The pan unit at the top of our rover's mast sits in a metal cup, 62 mm across and 62 mm tall, on a wider foot. For assembly the cup has a 7 mm slot up one side, open at its rim. We want that slot covered afterwards, so that sand doesn't blow onto the actuator inside.

Heights are from the underside of the foot. A cable comes out of the slot and fills it up to 18 mm; it must stay free to bend outward. At 64 mm a turret of 74 mm diameter turns. The cover goes on from above, before the turret, and stays on for good. It carries nothing.

Full sun and field weather, in a pale colour. Two a year.

Nothing loads this part, and only two are made a year, so it is printed. ASA stands sunlight, and in white it needs no paint.

A plain ring suits the job: 62.2 mm bore, 78 mm outside and 43 mm high. The 0.2 mm on the bore lets it slide down the cup and leaves a film for glue. It is glued on from 19 to 62 mm, with its top edge flush with the cup's rim, and clears the cable by 1 mm and the turret by 2 mm. Of the slot, only that 1 mm over the cable stays open. A ring 32 mm high, placed from 24 to 56 mm, would leave 6 mm of slot open above it, up to the cup's rim, and 6 mm below it, over the cable; sand could blow in through both.

Twenty-four grooves, 4 mm wide and 4.5 mm deep, divide its upper part into fins. They run out through the top edge, so the ring prints upright without supports. Behind them 3.4 mm of wall remains, and over the ring's height the slot stays covered wherever the ring happens to be turned.

The model, in build123d:

```python
"""Pan collar. z = 0 is the ring's lower edge, not the underside of the foot."""

from build123d import *

PAN_BASE_D = 62
UP = (Align.CENTER, Align.CENTER, Align.MIN)


def outline(corners):
    """A flat shape through corners (x, y). A third number rounds that corner; a negative one chamfers it."""
    with BuildSketch() as shape:
        Polygon(*[c[:2] for c in corners], align=None)
        for x, y, size in (c for c in corners if len(c) > 2):
            corner = shape.vertices().sort_by_distance((x, y, 0))[0]
            fillet(corner, size) if size > 0 else chamfer(corner, -size)
    face = shape.sketch.face()
    return face if face.normal_at().Z > 0 else -face


def turned(corners):
    """Adds the body of revolution about z with these (radius, z) corners to the piece."""
    revolve(Plane.XZ * outline(corners), Axis.Z)


with BuildPart() as collar:
    turned([(PAN_BASE_D / 2 + 0.1, 0), (39, 0, -0.5), (39, 43, -1), (PAN_BASE_D / 2 + 0.1, 43)])
    with Locations((0, 0, 14)):
        with PolarLocations(38, 24):
            Box(7, 4, 29, align=UP, mode=Mode.SUBTRACT)

result = collar.part
```
